Halfway up a tall cabinet's glazed compartment, one shelf ties the two sides together and stops the door. The sides' inner faces are 370 mm apart. Depths are from the cabinet's front; heights are from the bolts' axis.

From each side, bolts up to 7.5 mm thick project at depths 59 and 347, and 15 mm cams in 12 mm deep bores catch them 34 mm in. Dowels of 8 mm project 20 mm at depths 91 and 315. All lie on one axis.

The back sheet's front face is at depth 385. Two 3 by 20 screws come through its 3 mm, 110 mm either side of centre, on that axis. The closed door's pull ends at depth 23.5. An 8 mm thick, 12 mm round stick-on buffer goes between it and the shelf, 173 mm left of centre. The opening door's edge swings back to depth 29.1.

Load: 100 N spread evenly, with less than 1 mm of sag over years. We build 6,000 cabinets a year.

Two things set this shelf: the fittings in its ends and the door in front. I make it from 15 mm MDF, routed, bored and painted white. The 12 mm cam bores leave 3 mm of board, and they open downward, so the surface that carries things stays plain.

The front edge lies at depth 31.5, which is the pull at 23.5 plus the 8 mm buffer. That also clears the door's swing by about 2.4 mm. Between its chamfers the edge is 14 mm high, enough for the 12 mm buffer.

The shelf reaches back to the sheet at 385, so it is 353.5 mm deep. With MDF at 2,500 MPa and simply supported ends, 100 N bends it 0.27 mm. Creep is still to be tested.

Pilots 2 mm wide and 18 deep in the rear edge take the back's screws.

The model, in FreeCAD:

```python
"""Fixed shelf, right way up. y is the depth from the cabinet's front; z = 0 is the underside, 7.5 mm below the bolts' axis."""

import FreeCAD as App
import Part
from FreeCAD import Vector

WIDTH = 400
DEPTH = 400
BOARD = 15
EASE = 0.5  # chamfer round the upper and lower faces
INNER = WIDTH - 2 * BOARD
BACK_Y = DEPTH - BOARD
BACK_SCREW_X = 110
DOOR_T = 22
PULL_T = 1.5
BUFFER_H = 8
SHELF_Y = DOOR_T + PULL_T + BUFFER_H
PLATE_BACK = 37
GRID = 32
ROWS = [DOOR_T + PLATE_BACK, DOOR_T + PLATE_BACK + 9 * GRID]
DOWEL_ROWS = [ROWS[0] + GRID, ROWS[1] - GRID]
CAM_D = 15
CAM_BORE = 12
CAM_AXIS = BOARD / 2
BOLT_L = 34
BOLT_HOLE = 8
DOWEL_D = 8
DOWEL_L = 30
DOWEL_IN = 10
BACK_PILOT = (2, 18)
HANDS = -1, 1


def end_holes(hand, rows, d, depth):
    """Holes for bolts or dowels, from an end of the board inward."""
    return [
        Part.makeCylinder(d / 2, depth, Vector(hand * INNER / 2, y, CAM_AXIS), Vector(-hand, 0, 0))
        for y in rows
    ]


def fixed_board(front, rear):
    fixed = Part.makeBox(INNER, rear - front, BOARD, Vector(-INNER / 2, front, 0))
    edges = [e for f in fixed.Faces if abs(f.normalAt(0, 0).z) > 0.5 for e in f.Edges]
    fixed = fixed.makeChamfer(EASE, edges)
    for hand in HANDS:
        fixed = fixed.cut(end_holes(hand, ROWS, BOLT_HOLE, BOLT_L))
        fixed = fixed.cut(end_holes(hand, DOWEL_ROWS, DOWEL_D, DOWEL_L - DOWEL_IN))
    cams = [
        Part.makeCylinder(CAM_D / 2, CAM_BORE, Vector(hand * (INNER / 2 - BOLT_L), y, 0))
        for hand in HANDS
        for y in ROWS
    ]
    return fixed.cut(cams)


pilot_d, pilot_depth = BACK_PILOT
back_screws = [
    Part.makeCylinder(
        pilot_d / 2, pilot_depth, Vector(hand * BACK_SCREW_X, BACK_Y, BOARD / 2), Vector(0, -1, 0)
    )
    for hand in HANDS
]

result = fixed_board(SHELF_Y, BACK_Y).cut(back_screws)
Part.show(result)
```
